Needed: 12,000 a year of the plate that closes the rear of a servo motor's housing, carries the rear bearing and holds the encoder. Datum: face on the housing and shaft axis, seen from the front, y up.

- Housing: bore 80 H7, sealed; M3 countersunk screws at (±21.5, 37.3), (±37.3, −21.5); outline 89.4 square with corner notches from 29.5 and 28.3 mm off the axis.
- Bearing 35 × 11, from 10 ahead to 1 behind the datum, free to slide; 165 N radially. Behind it a 140 N spring, 34.2 across, working in 2 mm.
- Encoder bracket: M3 at (±25.5, 0), 8.5 behind.
- Earth terminal: M4 at (−14.5, −25), bare metal.
- Openings: power plug 16.4 × 6.4 at (0, 27), latch up to y = 33; 10 mm grommet at (0, −28.5); 12 mm shaft tail at the centre.
- Rear cover: seats 4.2 behind on a 2 mm gasket; M4 at (±40, 24), (±24, −40); 3 mm dowels at (±14, 41.5).
- 110 °C.

Posts, a boss, a hub and two openings on one thin plate call for a die casting in A380. Turning finishes the spigot and bearing seat in one chucking, so they share an axis.

The seat is 35.02 mm, which lets the outer ring slide under its spring. The spring's floor lies 3 mm behind the datum, giving it 2 mm to work in. Four ribs tie the hub to the spigot.

The plate is 4.2 mm thick at its rim. A recess 1.5 mm deep takes the 2 mm gasket: the cover closes metal to metal on the rim, and the gasket is squeezed by a quarter whatever the screw torque. The recess passes inside the dowels and cover screws, so those need no seals. The M3 screws lie within it and must seal under their heads.

The posts end 8.5 mm behind the datum. The earth boss is faced at 7.8 mm after casting, for clean contact. The plug's window is 19 mm wide and narrows upward round the latch.

The part in CadQuery (millimetres):

```python
"""Rear plate."""

import math
import cadquery as cq

HALF = 44.7
ROUND_EDGE, ROUND_EDGE_R, SHARP_EDGE, SHARP_EDGE_R, NOTCH_R = 29.5, 4, 28.3, 1, 7.5
FLANGE_T = 10
HOUSING_L = 129.5
PLATE_T = 4.2
HOUSING_END = -FLANGE_T - HOUSING_L
STOCK, OUTER_DRAFT, INNER_DRAFT, CAST_R = 0.5, 1.6, 3.2, 1
LEAD_IN = 0.5
NOSE_R = 0.4
CLEARANCE = {2.5: 2.9, 3: 3.4, 4: 4.5, 5: 5.5}
STATOR_BORE = 80
SPIGOT_L = 6.5
SPIGOT_WALL = 4.2
SPIGOT_PLAY = 0.01
ORING_DEPTH = 1.15
ORING_W = 2
ORING_AT = 3.2
DOWEL_LOOSE = 3.2
REAR_DOWEL = (14, 41.5)
PLATE_SCREW = (21.5, 37.3)
REAR_BEARING, REAR_BEARING_Z, REAR_SEAT_PLAY = (15, 21.4, 35, 11), -140.5, 0.02  # sealed 6202 C3
REAR_HUB_D, REAR_HUB_H, REAR_FLOOR_T, REAR_HUB_HOLE, WEB_RIB_W, WEB_RIB_H = 42, 10, 2.8, 16, 3, 4.5
SPRING_GAP = 2
SPRING_FLOOR = REAR_BEARING_Z - SPRING_GAP - HOUSING_END
POST_R, POST_D, POST_H, EARTH_AT, EARTH_BOSS_D, EARTH_BOSS_H = 25.5, 6.6, 8.5, (-14.5, -25), 8.6, 7.8
GROMMET_Y = -28.5
GROMMET_HOLE = 10
PLUG_WINDOW = [(9.5, 22.7, 1.2), (9.5, 31.3, 1.2), (3.5, 34, 1.2)]  # one side of the opening for the power plug and its latch
COUNTERSINK_D = 6.9
GASKET_RECESS = 1.5
GASKET_RIM = 1.25
WEB_T = PLATE_T - GASKET_RECESS
SHOULDER_Y, RIDGE_Y, SCALLOP_X, SCALLOP_Y, SCALLOP_LIP = 30.7, 27.7, 35.2, 19.4, 18.6
COVER_NOTCH_R, RIDGE_R, SCALLOP_R, COVER_SCREW = 6, 1.8, 4.4, (40, 24)


def turned(point, degrees):
    """A point, or a corner with its radius, turned about the axis."""
    c, s = math.cos(math.radians(degrees)), math.sin(math.radians(degrees))
    return (point[0] * c - point[1] * s, point[0] * s + point[1] * c, *point[2:])


def pinwheel(points):
    return [turned(p, a) for a in (0, 90, 180, 270) for p in points]


def mirrored(points):
    return [(-x, *rest) for x, *rest in points[::-1]]


def lean(depth, degrees):
    return abs(depth) * math.tan(math.radians(degrees))


def inset(corners, by):
    """An anticlockwise list of corners (x, y, radius) with every side moved inward."""
    moved = []
    for before, (x, y, r), after in zip(corners[-1:] + corners, corners, corners[1:] + corners[:1]):
        a = cq.Vector(x - before[0], y - before[1]).normalized()
        b = cq.Vector(after[0] - x, after[1] - y).normalized()
        shift = cq.Vector(-a.y - b.y, a.x + b.x) * (by / (1 + a.dot(b)))
        moved.append((x + shift.x, y + shift.y, r and max(r - math.copysign(1, a.cross(b).z) * by, NOSE_R)))
    return moved


def bends(corners):
    """For each corner (x, y) or (x, y, radius): its point, or the start, middle and end of its arc."""
    found = []
    for before, (x, y, *r), after in zip(corners[-1:] + corners, corners, corners[1:] + corners[:1]):
        tip, r = cq.Vector(x, y), sum(r)
        a, b = (cq.Vector(*before[:2]) - tip).normalized(), (cq.Vector(*after[:2]) - tip).normalized()
        half = a.getAngle(b) / 2
        found.append((tip + a * (r / math.tan(half)), tip + (a + b).normalized() * (r / math.sin(half) - r), tip + b * (r / math.tan(half))) if r else (tip,))
    return found


def outline(corners, workplane):
    """The closed wire through a list of corners, drawn on a workplane."""
    found = bends(corners)
    drawn = workplane.moveTo(found[0][0].x, found[0][0].y)
    for bend, following in zip(found, found[1:] + found[:1]):
        if len(bend) == 3:
            drawn = drawn.threePointArc(bend[1], bend[2])
        drawn = drawn.lineTo(following[0].x, following[0].y)
    return drawn.close()


def half_section(corners):
    """Corners (radius, z), to be revolved about Z."""
    return outline(corners, cq.Workplane("XZ"))


def oblong(x0, x1, y0, y1, r=0):
    return [(x0, y0, r), (x1, y0, r), (x1, y1, r), (x0, y1, r)]


def drafted(corners, z0, z1, degrees):
    """A loft that narrows from z0 to z1."""
    wide = outline(corners, cq.Workplane("XY", origin=(0, 0, z0)))
    narrow = outline(inset(corners, lean(z1 - z0, degrees)), cq.Workplane("XY", origin=(0, 0, z1)))
    return cq.Workplane(obj=cq.Solid.makeLoft([wide.val(), narrow.val()], True))


def drill(places, d):
    """Through holes of diameter d, to be cut."""
    return cq.Workplane("XY").pushPoints(places).circle(d / 2).extrude(OUTSIDE, both=True)


NOTCH = [(-ROUND_EDGE, HALF, ROUND_EDGE_R), (-ROUND_EDGE, SHARP_EDGE, NOTCH_R), (-HALF, SHARP_EDGE, SHARP_EDGE_R)]
FRAME = pinwheel(NOTCH)
COVER_SCREWS = [COVER_SCREW, *mirrored([COVER_SCREW]), turned(COVER_SCREW, -90), *mirrored([turned(COVER_SCREW, -90)])]
PLATE_SCREWS = [PLATE_SCREW, *mirrored([PLATE_SCREW]), turned(PLATE_SCREW, -90), *mirrored([turned(PLATE_SCREW, -90)])]
REAR_DOWELS = [REAR_DOWEL, *mirrored([REAR_DOWEL])]
POSTS = [(POST_R, 0), (-POST_R, 0)]
OUTSIDE = 65  # a radius beyond every corner


def spigot(bore, face, way):
    """A spigot's turned outline, from its tip to the rim of the face that it stands on."""
    r, tip = (bore - SPIGOT_PLAY) / 2, face + way * SPIGOT_L
    return [(r - SPIGOT_WALL - 1, tip), (r - LEAD_IN, tip), (r, tip - way * LEAD_IN), (r, face, NOSE_R), (OUTSIDE, face)]


def oring_groove(bore, face, way):
    return oblong(bore / 2 - ORING_DEPTH, bore / 2 + 1, face + way * (ORING_AT - ORING_W / 2), face + way * (ORING_AT + ORING_W / 2))


def cast_spigot(bore, face, web, way):
    """The same spigot as cast, from the web inside it to the face outside."""
    r, tip = bore / 2, face + way * (SPIGOT_L + STOCK)
    return [(r - SPIGOT_WALL - lean(SPIGOT_L, 4.5), web, CAST_R), (r - SPIGOT_WALL, tip, CAST_R), (r + 0.3, tip), (r + 0.6, face + way * STOCK, CAST_R)]


def ribs(r0, r1, width, floor, top):
    """Four drafted ribs on the diagonals, with round roots and crests."""
    foot, crest = width / 2, width / 2 - lean(top - floor, INNER_DRAFT + 2)
    side = [(foot + 2, floor - 0.5), (foot + 2, floor - 0.05), (foot, floor - 0.05, CAST_R), (crest, top, 0.6)]
    rib = outline(side + mirrored(side), cq.Workplane("YZ", origin=(r0, 0, 0))).extrude(r1 - r0)
    return [rib.rotate((0, 0, 0), (0, 0, 1), angle) for angle in range(45, 360, 90)]


def cover_section(rise=0):
    """The cover across the axis: the frame's notches, a scallop for each screw, and the lower half lifted by rise."""
    def side(top_edge, top_r, low_edge, low_r):
        def corner(edge, r):
            return [(-edge, HALF, r), (-edge, SHOULDER_Y, COVER_NOTCH_R), (-SCALLOP_X, RIDGE_Y, RIDGE_R), (-SCALLOP_X, SCALLOP_Y, SCALLOP_R), (-HALF, SCALLOP_LIP, RIDGE_R)]
        return corner(top_edge, top_r) + [(-y, x + rise, r) for x, y, r in corner(low_edge, low_r)]
    return side(ROUND_EDGE, ROUND_EDGE_R, ROUND_EDGE, ROUND_EDGE_R) + mirrored(side(SHARP_EDGE, SHARP_EDGE_R + 1, SHARP_EDGE, SHARP_EDGE_R + 1))


DOWEL_LAND = [(REAR_DOWEL[0] + 2.4, HALF - GASKET_RIM, CAST_R), (REAR_DOWEL[0] + 2.1, REAR_DOWEL[1] - 1.9, 1.8)]
RECESS = inset(cover_section(), GASKET_RIM) + DOWEL_LAND + mirrored(DOWEL_LAND)
REAR_SEAT = (REAR_BEARING[2] + REAR_SEAT_PLAY) / 2
PLATE_BORE = [(REAR_SEAT + LEAD_IN, REAR_HUB_H), (REAR_SEAT, REAR_HUB_H - LEAD_IN), (REAR_SEAT, SPRING_FLOOR, NOSE_R), (REAR_HUB_HOLE / 2, SPRING_FLOOR)]


def plate_casting():
    hub, back = REAR_HUB_D / 2, SPRING_FLOOR - REAR_FLOOR_T
    middle = half_section([
        (STATOR_BORE / 2 + 3, -WEB_T), (hub - 0.5, -WEB_T, CAST_R), (hub - 0.7, back, CAST_R), (REAR_HUB_HOLE / 2 - 0.7, back), (REAR_HUB_HOLE / 2 - 0.3, SPRING_FLOOR + STOCK),
        (REAR_SEAT - 0.85, SPRING_FLOOR + STOCK, CAST_R), (REAR_SEAT - 0.25, REAR_HUB_H), (hub, REAR_HUB_H, CAST_R), (hub + lean(REAR_HUB_H, INNER_DRAFT), 0, CAST_R),
        *cast_spigot(STATOR_BORE, 0, 0, 1), (STATOR_BORE / 2 + 3, STOCK)]).revolve()
    casting = (
        drafted(FRAME, STOCK, -PLATE_T, OUTER_DRAFT + 1)
        .cut(drafted(RECESS, -PLATE_T, -WEB_T, 2 * INNER_DRAFT))
        .cut(drill([(0, 0)], STATOR_BORE - 6))
        .union(middle)
    )
    for rib in ribs(hub - 1, STATOR_BORE / 2 - SPIGOT_WALL + 1, WEB_RIB_W, 0, WEB_RIB_H):
        casting = casting.union(rib)
    for places, d, h in ((POSTS, POST_D, POST_H), ([EARTH_AT], EARTH_BOSS_D, EARTH_BOSS_H + STOCK)):
        foot, root = d / 2 + lean(h - WEB_T, INNER_DRAFT), 0.05 - WEB_T
        post = half_section([(0, -h), (d / 2, -h), (foot, root, 0.7), (foot + 1, root), (foot + 1, root + 1), (0, root + 1)]).revolve()
        for x, y in places:
            casting = casting.union(post.translate((x, y, 0)))
    return casting.cut(drafted(PLUG_WINDOW + mirrored(PLUG_WINDOW), 0, -WEB_T, 2 * INNER_DRAFT))


front = spigot(STATOR_BORE, 0, 1)
plate = (
    plate_casting()
    .cut(half_section(front + [(OUTSIDE, REAR_HUB_H), (front[0][0], REAR_HUB_H)]).revolve())
    .cut(half_section(oring_groove(STATOR_BORE, 0, 1)).revolve())
    .cut(half_section(PLATE_BORE + [(REAR_HUB_HOLE / 2, -POST_H), (0, -POST_H), (0, REAR_HUB_H)]).revolve())
)
for places, d in ((COVER_SCREWS, CLEARANCE[4]), (REAR_DOWELS, DOWEL_LOOSE), (POSTS, 3), ([EARTH_AT], 4), ([(0, GROMMET_Y)], GROMMET_HOLE)):
    plate = plate.cut(drill(places, d))
plate = plate.cut(cq.Workplane("XY", origin=(*EARTH_AT, -EARTH_BOSS_H)).circle(EARTH_BOSS_D).extrude(-2 * STOCK))

underside = cq.Plane(origin=(0, 0, -WEB_T), xDir=(1, 0, 0), normal=(0, 0, -1))
plate = (
    cq.Workplane(underside, obj=plate.val())
    .pushPoints([(x, -y) for x, y in PLATE_SCREWS])
    .cskHole(CLEARANCE[3], COUNTERSINK_D, 90)
)

result = plate
```
